This half of a toy robot's left leg hangs the leg from the torso. Sizes in mm: height above the floor, inward from the leg's seam, ahead of or behind the hip.
- Torso: wall 8.8 inward, with a 12.3 bearing at height 84, and an overhang above the thigh at height 95.3. The leg swings ±10° and no further.
- An arm lever inside the torso must turn with the leg. Its socket, 12 round with flats 9.6 apart, lies 10.6 to 21.3 inward. Its screw enters 3 below the hip's axis.
- A wire plug, 4.5 by 3.4, must pass through the hip.
- A fixed sleeve, 4.2 across, enters the thigh 10 behind the hip, height 84.
- A 2 mm rod enters at height 75 and pushes the leg to and fro.
- Foot: a 6 mm stub at height 26, its tip 27.7 inward.
- Outer half: 4.6 bosses, 1 past the seam, at 19.8 ahead, height 43.2, and 18.2 behind, height 45.5; a thigh screw at 12.8 ahead, height 83.5.
- Twist at the hip: 0.45 N·m.
- 100,000 a year.

The hip has to be bearing, drive and cable duct at once. A hollow journal moulded onto the thigh does all three. It is 12 mm across where it turns in the torso's wall, then flatted to carry the lever, with a screw hole 3 mm below the axis. A 5 by 4 mm window lets the plug through.

The fixed sleeve serves as the stop. At 10° the leg moves 10 × sin 10° = 1.7 mm past it each way, so its slot is 7.7 mm high. The 0.45 N·m twist puts 45 N on the slot's end, about 7 MPa over 4.2 by 1.6 mm. A narrower slot takes the rod at height 75.

The thigh stays 0.6 mm off the torso's wall; only a 14 mm collar comes closer, to 0.2 mm. The thigh's top, at height 94.3, is 1 mm under the overhang at rest. At 10° its corner, 10.3 above the hip and 4 to one side, rises to 84 + 10.3 × cos 10° + 4 × sin 10° = 94.8. That leaves 0.5 mm, of which the hip bearing's play can take 0.15. A top 0.3 mm higher would leave only 0.2 mm, and moulded parts might rub. The outer half lies under the same overhang and meets this one at the seam, so its designer is asked to take the two uppermost rows of LEG and LEG_ROOM below, which hold both halves' heights. That brings its top from 94.6 to 94.3 too. A 6.3 mm bearing takes the foot's stub.

The part is injection moulded in ABS and opens to the seam. The shin's screw wells are notched where they would leave the sloping skin in a feather edge.

The model, in CadQuery:

```python
"""Left leg inner. Z is the distance inward from the seam, and Y the height above the floor.

The right leg's half is modelled, with X toward the robot's back, and mirrored at the end, so that X then points ahead.
"""

import math
import cadquery as cq


def rect(x0, x1, y0, y1, *radius):
    return [(x, y, *radius) for x, y in ((x0, y0), (x1, y0), (x1, y1), (x0, y1))]


WALL = 1.6
DRAFT = 0.6  # degrees, on bosses and ribs
SKIN_DRAFT = 2  # degrees, where a skin leaves its parting line
RELIEF = 0.8  # height of the raised panels
PLAY = 0.15  # a side, in moulded running fits
SCREW = 2.3
PILOT, CLEAR, WELL = 1.85, 2.6, 4.9  # pilot hole, clearance hole and counterbore of the 2.3 tapping screws
BOSS, TUBE = 4.6, 7.3  # outside of a screw boss, and of the tube round a counterbore
SPIGOT = 1  # a boss enters its tube by this, and so locates the halves
PIN = 2
NOTCH_X = 28.7
LEG_X, HIP_Y, ANKLE_Y, STRIDE = 37.5, 84, 26, 10
HIP_JOURNAL, HIP_FLATS, HIP_END = 12, 9.6, 16.2  # the journal's end; like LEG_X (the seam), NOTCH_X and LEVER_X, it is measured from the robot's middle
HIP_WINDOW, HIP_SCREW = rect(-2.5, 2.5, -0.2, 3.8, 0.5), (0, -3)  # about the hip's axis; the window passes a ZH plug, 4.5 x 3.4
LINK_OFFSET = 10
ROCKER_Y = 75
LEVER_X = NOTCH_X - WALL - 0.2
LEG = [(94.3, 4.5, 7.6, 4), (93.15, 8.08, 8.11, 9.02), (90, 11.5, 8.2, 13.7), (83, 13.8, 8.2, 16.5), (75, 13.4, 8.2, 16), (70, 12.2, 8.2, 14.7), (69, 13.6, 9.2, 15.6),
       (64.2, 14.9, 16.3, 17.2), (59, 14.9, 16.5, 17.5), (55.7, 14, 16, 16.8), (54.8, 15.2, 17, 17.8), (47, 21, 22.6, 22.2), (36, 25.7, 26.4, 26.4), (22, 27.9, 27.9, 29.3), (7, 27.3, 27.3, 29.5)]  # at full stride the top's corner stays 0.5 under the torso's overhang
LEG_ROOM = [(92.7, 3.5, 6, 3.5), (91.7, 6.69, 6.51, 7.9), (89, 10.2, 6.6, 12.4), (83, 12.2, 6.6, 14.9), (75, 11.8, 6.6, 14.4), (69.2, 10.6, 6.6, 13), (67.8, 12.2, 8, 14.2),
            (63.3, 13.3, 14.6, 15.6), (59, 13.3, 14.9, 15.9), (54.9, 12.4, 14.3, 15.1), (53.6, 14.1, 15.8, 16.6), (46.2, 19.6, 21.2, 20.8), (35.6, 24.1, 24.8, 24.9), (22, 26.3, 26.3, 27.7), (5, 25.7, 25.7, 27.9)]
LEG_CREASES = (5, 6, 7, 9, 10)
LEG_FULL, THIGH_FLAT = {40: 0.74, 30: 0.8, 0: 0.88}, 0.9  # fullness above each height
LEG_HEM = [(-40, 42.8), (-27, 34.4, 8), (-22.8, 23, 25), (-17, 13.5, 15), (-8, 9.3, 12), (7, 9.3, 12), (15.5, 15, 15), (20.5, 29, 25), (23.5, 40, 6), (40, 49), (40, 0), (-40, 0)]
LEG_BAND = [(-40, 66), (-19.5, 43.6, 12), (-17, 30, 25), (-12, 17, 12), (0, 13, 12), (11, 18, 12), (15.8, 36, 25), (18, 49.5, 5), (40, 59), (40, 0), (-40, 0)]
SHIN_STRIP = [(-5, 53, 2), (5, 53, 2), (8, 33), (-8, 33)]
ANKLE_CAP = [(0, 22), (13, 22), (12, 28.7, 1.5), (8, 29.7), (7.4, 30.3, 0.5), (0, 30.7)]
ANKLE_STUB, ANKLE_SEAT = 6, 25
THIGH_SCREW = (-12.8, 83.5)
THIGH_LUG = 9.4  # its end almost grazes the thigh's skin: after a change to LEG or LEG_ROOM, check that the solid still has it
SHIN_SCREWS = [(-19.8, 43.2), (18.2, 45.5)]
SHIN_LIPS = [(147, 10.6), (27, 11.9)]  # the bearing and height at which each counterbore's thin lip ends in a land
LINK_SLEEVE = 4.2


def tan(degrees):
    return math.tan(math.radians(degrees))


def around(points):
    """Each point of a closed outline with its two neighbours."""
    return zip(points[-1:] + points[:-1], points, points[1:] + points[:1])


def outward(points):
    """Gives the outward normal to a direction along the outline."""
    turn = math.copysign(1, sum(b[0] * c[1] - b[1] * c[0] for _, b, c in around(points)))
    return lambda way: cq.Vector(way.y, -way.x, 0) * turn


def outline_edges(points, z=0.0, grow=0.0):
    """The lines and arcs of an outline at height z, moved outward by grow."""
    normal, ends, edges = outward(points), [], []
    for (a, b, c), point in zip(around([cq.Vector(p[0], p[1], z) for p in points]), points):
        u, v = (b - a).normalized(), (c - b).normalized()
        mitre = (normal(u) + normal(v)) * (1 / (1 + u.dot(v)))
        corner, convex = b + mitre * grow, math.copysign(1, normal(v).dot(u))
        radius = max(point[2] + grow * convex, 0.1) if len(point) > 2 else 0
        run = radius * math.tan(u.getAngle(v) / 2)
        ends.append((corner - u * run, corner - (mitre - mitre.normalized()) * (radius * convex), corner + v * run))
    for _, here, following in around(ends):
        if (here[2] - here[0]).Length > 1e-6:
            edges.append(cq.Edge.makeThreePointArc(*here))
        edges.append(cq.Edge.makeLine(here[2], following[0]))
    return edges


def outline(points, z=0.0, grow=0.0):
    return cq.Wire.assembleEdges(outline_edges(points, z, grow))


def slab(points, z0, z1, draft=0.0, grow=0.0):
    """An outline drawn from z0 to z1; it widens on the way by the draft angle."""
    if not draft:
        return cq.Solid.extrudeLinear(cq.Face.makeFromWires(outline(points, z0, grow)), cq.Vector(0, 0, z1 - z0))
    return cq.Solid.makeLoft([outline(points, z0, grow), outline(points, z1, grow + abs(z1 - z0) * tan(draft))], True)


def rod(at, d, z0, z1, draft=0.0):
    """A pin or hole of diameter d at z0; it widens toward z1 by the draft angle."""
    base, way, length = cq.Vector(at[0], at[1], z0), cq.Vector(0, 0, z1 - z0), abs(z1 - z0)
    if draft:
        return cq.Solid.makeCone(d / 2, d / 2 + length * tan(draft), length, base, way)
    return cq.Solid.makeCylinder(d / 2, length, base, way)


def turned(profile):
    """A profile (radius, z) turned about Z."""
    wire = outline(profile).moved(cq.Location(cq.Plane.named("XZ")))
    return cq.Solid.revolve(cq.Face.makeFromWires(wire), 360.0, cq.Vector(0, 0, 0), cq.Vector(0, 0, 1))


def sewn(faces):
    return cq.Solid.makeSolid(cq.Shell.makeShell(faces))


def arched(rows, creases, grow=0.0):
    """A smooth skin through arches across X: rows of (y, height, half span, fullness), top first, creased at the rows named."""
    rows = [(y + grow * (i == 0), h + grow, d + grow, k) for i, (y, h, d, k) in enumerate(rows)]
    steps = [[q - p for p, q in zip(a, b)] for a, b in zip(rows, rows[1:])]
    lengths = [math.hypot(*step[:3]) for step in steps]

    def handle(row, span):
        if row in creases or row in (0, len(steps)):
            return [s / 3 for s in steps[span]]
        rates = zip((s / lengths[row - 1] for s in steps[row - 1]), (s / lengths[row] for s in steps[row]))
        return [2 * p * q / (p + q) * lengths[span] / 3 if p * q > 0 else 0 for p, q in rates]

    def arch(row):
        y, h, d, k = row
        return [cq.Vector(x, y - z * tan(1), z) for x, z in ((d, 0), (d - k * h * tan(SKIN_DRAFT), k * h), (k * d, h), (0, h))]

    def section(net, t):
        """The closed arch at a share t of the way between two rows."""
        weights = (1 - t) ** 3, 3 * t * (1 - t) ** 2, 3 * t ** 2 * (1 - t), t ** 3
        right = [sum((p * w for p, w in zip(column, weights)), cq.Vector(0, 0, 0)) for column in zip(*net)]
        left = [cq.Vector(-p.x, p.y, p.z) for p in reversed(right)]
        return cq.Wire.assembleEdges([cq.Edge.makeBezier(right), cq.Edge.makeBezier(left), cq.Edge.makeLine(left[-1], right[0])])

    sides, ends = [], []
    for i, (a, b) in enumerate(zip(rows, rows[1:])):
        guides = a, [p + s for p, s in zip(a, handle(i, i))], [p - s for p, s in zip(b, handle(i + 1, i))], b
        net = [arch(row) for row in guides]
        sections = [section(net, k / 8) for k in range(9)]
        sides += [face for face in cq.Solid.makeLoft(sections).Faces() if face.geomType() != "PLANE" and face.Center().z > 0.01]
        ends += [sections[0], sections[-1]]

    caps = [cq.Face.makeFromWires(end) for end in (ends[0], ends[-1])]
    base = [edge for face in sides + caps for edge in face.Edges() if edge.Center().z < 0.01]
    return sewn(sides + caps + [cq.Face.makeFromWires(cq.Wire.assembleEdges(base))])


def height_of(skin, x, y):
    line = cq.Edge.makeLine(cq.Vector(x, y, -1), cq.Vector(x, y, 99))
    return max((point.Z for point in line.intersect(skin).Vertices()), default=0)


def bevelled(points, foot, top, bevel):
    """A block over an outline. Its sides slope from the skin foot to the skin top."""
    crown = max(corner.Z for corner in foot.Vertices())

    def ring(grow, height):
        lines = []
        for edge in outline_edges(points, 0, grow):
            n = 2 + int(edge.Length() / 3)
            lines.append([cq.Vector(p.x, p.y, height(p)) for p in edge.positions([k / n for k in range(n + 1)])])
        return [cq.Edge.makeSpline(line[:-1] + following[:1], parameters=[float(k) for k in range(len(line))])
                for _, line, following in around(lines)]

    rings = [ring(bevel + 0.3, lambda p: -2), ring(bevel, lambda p: height_of(foot, p.x, p.y) - 0.4),
             ring(-bevel, lambda p: height_of(top, p.x, p.y) + 0.4), ring(-bevel - 0.3, lambda p: crown + 5)]
    sides = [cq.Face.makeRuledSurface(a, b) for low, high in zip(rings, rings[1:]) for a, b in zip(low, high)]
    return sewn(sides + [cq.Face.makeFromWires(cq.Wire.assembleEdges(edges)) for edges in (rings[0], rings[-1])])


def pilot(at, tip, depth):
    """A boss's pilot hole with its lead-in; a negative depth goes toward -Z."""
    way = math.copysign(1, depth)
    profile = [(0, -way), (SCREW / 2, -way), (SCREW / 2, 0), (PILOT / 2, way * 0.3), (PILOT / 2 - abs(depth) * tan(DRAFT), depth), (0, depth)]
    return turned(profile).translate(cq.Vector(at[0], at[1], tip))


def tube(at, meets, root=50):
    """The tube round a counterbore; the other half's boss meets it at the height given."""
    return rod(at, TUBE, meets - SPIGOT, root, DRAFT)


def counterbore(at, meets, root=50):
    """What is cut from a tube: the boss's socket, the screw's hole and the room for its head."""
    head = rod(at, WELL, meets + WALL, root, DRAFT)
    return [head, rod(at, CLEAR, meets - 1, meets + WALL + 1), rod(at, BOSS + PLAY, meets, meets - SPIGOT - 0.1, 4)]


def bore(d, z0, z1, lead=0.15):
    """A hole with a lead-in at z0."""
    return turned([(0, z0 - 1), (d / 2 + lead, z0 - 1), (d / 2 + lead, z0), (d / 2, z0 + 2 * lead), (d / 2, z1), (0, z1)])


def hip_key(end, root):
    """The flatted part of a hip journal, which widens from its end to its root."""
    grow = -(LEVER_X - HIP_END) * tan(DRAFT)
    flats = rect(-HIP_FLATS / 2, HIP_FLATS / 2, -10, 10)
    return rod((0, 0), HIP_JOURNAL - 0.1 + 2 * grow, end, root, DRAFT).intersect(slab(flats, end, root, DRAFT, grow))


def leg_skin(grow=0.0, room=False):
    """The outside of a leg half, or its hollow."""
    full = lambda y: THIGH_FLAT if y > 68.5 else next(k for height, k in LEG_FULL.items() if y > height)
    return arched([(y, height, depth, full(y)) for y, _, height, depth in (LEG_ROOM if room else LEG)], LEG_CREASES, grow)


def ankle_room():
    return rod((0, ANKLE_Y), 17.4, 28.1, 20, 2)


def leg_half():
    ankle, skin, raised = cq.Vector(0, ANKLE_Y, 0), leg_skin(), leg_skin(RELIEF)
    half = cq.Workplane(obj=skin)
    for points in (LEG_BAND, SHIN_STRIP):
        half = half.union(raised.intersect(bevelled(points, skin, raised, 0.9)))
    return (
        half.union(turned(ANKLE_CAP).translate(ankle))
        .cut(leg_skin(room=True))
        .cut(ankle_room())
        .cut(slab(LEG_HEM, -1, 35, DRAFT))
        .union(rod((0, ANKLE_Y), ANKLE_STUB + 3, ANKLE_SEAT, 28.8, DRAFT))  # the ankle's bearing
        .cut(bore(ANKLE_STUB + 2 * PLAY, ANKLE_SEAT, 28).translate(ankle))
    )


def lip_notch(at, way, floor):
    """Opens a counterbore where it would run out through the sloping skin in a feather edge."""
    half = WELL / 2 - 0.3
    notch = [(-half, floor, half - 0.1), (half, floor, half - 0.1), (half + 0.2, floor + 10), (-half - 0.2, floor + 10)]
    c, s = math.cos(math.radians(way)), math.sin(math.radians(way))
    plane = cq.Plane(origin=(at[0], at[1], 0), xDir=(-s, c, 0), normal=(c, s, 0))
    return slab(notch, 0, WELL + 2).moved(cq.Location(plane))


def make_right_leg_inner():
    hip, thigh, end = (0, HIP_Y), LEG[3][2], LEG_X - HIP_END
    hip_axis = cq.Vector(0, HIP_Y, 0)
    clip = leg_skin(WALL / 4, room=True)
    inside = leg_skin(WALL * 0.6, room=True)
    sleeve = LINK_SLEEVE / 2
    swing = LINK_OFFSET * math.sin(math.radians(STRIDE)) + sleeve + 0.02

    half = (
        leg_half()
        .union(rod(THIGH_SCREW, THIGH_LUG, 0, thigh - 0.2, -1).cut(clip))
        .union(rod(hip, HIP_JOURNAL + 2, thigh - 1, LEG_X - NOTCH_X - 0.2))
        .union(rod(hip, HIP_JOURNAL, LEG_X - LEVER_X - 0.1, thigh, 1))
        .union(hip_key(end, thigh).translate(hip_axis))
    )
    for feature in [rod(THIGH_SCREW, BOSS + 2.2, 0, 20, 1), *[tube(at, SPIGOT) for at in SHIN_SCREWS]]:
        half = half.union(feature.intersect(inside))

    half = (
        half.cut(slab(HIP_WINDOW, end + 1, 4, DRAFT).translate(hip_axis))
        .cut(pilot(HIP_SCREW, end, thigh - end).translate(hip_axis))
        .cut(slab(rect(LINK_OFFSET - sleeve - 0.3, LINK_OFFSET + sleeve + 0.15, HIP_Y - swing, HIP_Y + swing, sleeve - 0.2), 12, 4))  # its ends stop the stride
        .cut(slab(rect(-PIN / 2 - 0.12, PIN / 2 + 0.12, ROCKER_Y - 1.6, ROCKER_Y + 1.4, 0.6), 4, 12))  # for the rod that pushes the leg
        .cut(pilot(THIGH_SCREW, 0, 6.6))
    )
    for at, lip in zip(SHIN_SCREWS, SHIN_LIPS):
        for tool in [*counterbore(at, SPIGOT), lip_notch(at, *lip)]:
            half = half.cut(tool)
    return half


part = make_right_leg_inner()

result = part.mirror("YZ")
```
